- The last piece of a robot's wrist, which tools are screwed to.
- Datum: the output face of the last reducer, on its axis.
- Behind: the output is 52 mm across, with eight M3 threads on a 42 mm circle, the first at 22.5°. A fixed ring round it, 60 mm across, ends 2 mm behind the datum.
- In front: ISO 9409-1-40-4-M6, with its face at 14 mm. This means a 50 mm spigot, a 25 mm recess, four M6 on a 40 mm circle from 45°, and a 6 mm pin on the same circle at −90°.
- For setting the zero, a two-pin gauge fits a 4 mm hole in the fixed body's rim, at 0° and 31 mm behind the datum.
- Load: 6 kg, centred 80 mm ahead and 80 mm off axis; 18 N m peak about the axis.
- Weld shop. 300 a year.

Tools are screwed on and off here, so the M6 threads should be in steel. I turn the piece from C45, drill and tap it, and blacken it.

The standard fixes the front. Behind the 50 mm spigot the body grows to 62 mm, which leaves a rim for the gauge's 4 mm hole. A recess 52 mm wide and 1.5 mm deep centres the piece on the reducer's output. Its rim stops 0.5 mm short of the fixed ring.

The eight M3 screws have to share the face with the tool's threads. Their circles nearly coincide, but the angles differ by 22.5°, so 6 mm counterbores leave about 2 mm of metal beside the M6 threads and the pin. The counterbores are 4 mm deep, so the heads lie 1 mm below the face, clear of the tool.

Tightened to 1.2 N m, each M3 pulls about 2 kN. Friction then holds 8 × 2,000 × 0.15 × 0.021 = 50 N m, against the 18 N m peak.

The model, in OpenSCAD:

```openscad
/* Tool flange. z = 0 is the end of its rim, 1.5 mm behind the reducer's output face; z points to the tool. */

$fn = 96;

FLANGE_X = 110;
M6 = 6;
M3_CLEARANCE = 3.4;
POINT = 0.3;  // height of a 118 degree drill point, in diameters
LEAD_IN = 0.5;
RIM_LEAD_IN = 0.3;

OUTPUT_D = 52;
OUTPUT_PCD = 42;
GAUGE_PIN_D = 4;
GAUGE_DEPTH = 4;
TILT_FRONT = 72;
REDUCER_FLANGE_TO = 24;
RIM = 1.5;
TOOL_FLANGE_FROM = TILT_FRONT + REDUCER_FLANGE_TO - RIM;
TOOL_FLANGE_L = FLANGE_X - TOOL_FLANGE_FROM;

// ISO 9409-1-40-4-M6
TOOL_FLANGE_D = 62;
SPIGOT_D = 49.98;
SPIGOT_L = 6;
BORE_D = 12;
SOCKET_D = 25;
TOOL_PCD = 40;
TOOL_PIN_D = 6;
TOOL_PIN_DEPTH = 7;
SINK_D = 6;
SINK_DEPTH = 4;

eps = 0.5;

// Places its children around a pitch circle.
module ring(pcd, count, start = 0) {
    for (k = [0 : count - 1])
        rotate(start + k * 360 / count)
            translate([pcd / 2, 0, 0])
                children();
}

// The holes start at z = 0 and go down.
module through(d, depth) {
    translate([0, 0, -depth - eps])
        cylinder(d = d, h = depth + 2 * eps);
}

module clear(d, depth, sink_d, sink_depth) {
    through(d, depth);
    translate([0, 0, -sink_depth])
        cylinder(d = sink_d, h = sink_depth + eps);
}

module reamed(d, depth) {
    core = d - 0.15;
    drilled = depth + 0.6;
    rotate_extrude()
        polygon([
            [0, eps],
            [0, -drilled - POINT * core],
            [core / 2, -drilled],
            [d / 2, -drilled],
            [d / 2, eps]
        ]);
}

// The turned piece, with a lead-in on each standing corner.
module turned() {
    step = TOOL_FLANGE_L - SPIGOT_L;
    r = TOOL_FLANGE_D / 2;
    spigot = SPIGOT_D / 2;
    recess = OUTPUT_D / 2;
    bore = BORE_D / 2;
    socket = SOCKET_D / 2;

    rotate_extrude()
        polygon([
            // outside
            [r - LEAD_IN, 0],
            [r, LEAD_IN],
            [r, step - LEAD_IN],
            [r - LEAD_IN, step],
            [spigot, step],
            [spigot, TOOL_FLANGE_L - LEAD_IN],
            [spigot - LEAD_IN, TOOL_FLANGE_L],
            // inside
            [socket + LEAD_IN, TOOL_FLANGE_L],
            [socket, TOOL_FLANGE_L - LEAD_IN],
            [socket, step],
            [bore + LEAD_IN, step],
            [bore, step - LEAD_IN],
            [bore, RIM + LEAD_IN],
            [bore + LEAD_IN, RIM],
            [recess, RIM],
            [recess, RIM_LEAD_IN],
            [recess + RIM_LEAD_IN, 0]
        ]);
}

difference() {
    turned();

    translate([0, 0, TOOL_FLANGE_L]) {
        // tool threads
        ring(TOOL_PCD, 4, 45)
            through(M6, TOOL_FLANGE_L - RIM);

        // tool pin
        translate([0, -TOOL_PCD / 2, 0])
            reamed(TOOL_PIN_D, TOOL_PIN_DEPTH);

        // screws into the reducer's output
        ring(OUTPUT_PCD, 8, 22.5)
            clear(M3_CLEARANCE, TOOL_FLANGE_L - RIM, SINK_D, SINK_DEPTH);
    }

    // gauge pin
    translate([TOOL_FLANGE_D / 2, 0, 5.5])
        rotate([0, 90, 0])
            reamed(GAUGE_PIN_D, GAUGE_DEPTH);
}
```
